A sprung roller feels an overhead wire. Five vertical rods carry it, and this bar is the fixed member that they pass through. It rests on two load cells, so all the roller's force goes through it.

From the bar's middle, along its length:
- Rods at 0, ±137.5 and ±275 mm. Each passes a pressed-in sleeve with a 19.04 mm shank and a 22 mm collar.
- Support blocks centred at ±275 mm, 56 mm across the bar and 30 mm along it. Each takes two M5 screws, 16 mm either side of the bar's centreline.
- Posts hanging below at ±232.5 mm, 25 mm square, each with an M8 thread on the centreline. They hold a second guide for the three middle rods.

Each rod's spring presses down with up to 24 N. An off-centre wire adds 19 N m, which comes in through the two posts. The rods must run parallel. Wet, outdoors; five a year.

A flat bar of 6061 aluminium, 590 × 52 × 8 mm, is enough. It reaches 20 mm past the end rods. The 52 mm width leaves 7 mm outside the M5 screws' holes.

The weakest section is at the rods 137.5 mm out, where a 19 mm hole leaves a section modulus of 352 mm³. There the springs give 36 × 137.5 = 4,950 N mm, and the off-centre wire 19,000 / 550 × 137.5 = 4,750 N mm. Together they make 28 MPa.

The accuracy is in the five sleeve bores. They are reamed to 19 mm in a jig, so that the sleeves press in 0.04 mm tight and the rods stand parallel. The other holes are clear: four of 5.5 mm and two of 9 mm.

The outline is laser-cut, and the bar is anodised.

CAD program (CadQuery, mm):

```python
"""Lower bar."""

import cadquery as cq

SIDES = (-1, 1)  # near and far, or left and right
CLEARANCE = {3: 3.4, 4: 4.5, 5: 5.5, 6: 6.6, 8: 9, 10: 11}
DECK_RAIL_Y = 275
BLOCK_BOLTS = (-16, 16)
ROLL_BAR = (52, 590, 8)
ROLL_RODS = [k * DECK_RAIL_Y / 2 for k in range(-2, 3)]
BALL_BUSH = (16, 25)
GUIDE_BAR = (25, 490, BALL_BUSH[1])
GUIDE_POST_Y = (GUIDE_BAR[1] - GUIDE_BAR[0]) / 2
SLEEVE_D = 19

LOWER_BAR_SCREWS = [(x, s * DECK_RAIL_Y) for x in BLOCK_BOLTS for s in SIDES]
GUIDE_POST_SCREWS = [(0, s * GUIDE_POST_Y) for s in SIDES]

result = (
    cq.Workplane("XY")
    .box(*ROLL_BAR, centered=(True, True, False))
    .edges("|Z")
    .fillet(2)
    .faces(">Z")
    .workplane(origin=(0, 0, ROLL_BAR[2]))
    .pushPoints(LOWER_BAR_SCREWS)
    .hole(CLEARANCE[5])
    .pushPoints(GUIDE_POST_SCREWS)
    .hole(CLEARANCE[8])
    .pushPoints([(0, y) for y in ROLL_RODS])
    .hole(SLEEVE_D)
)
```
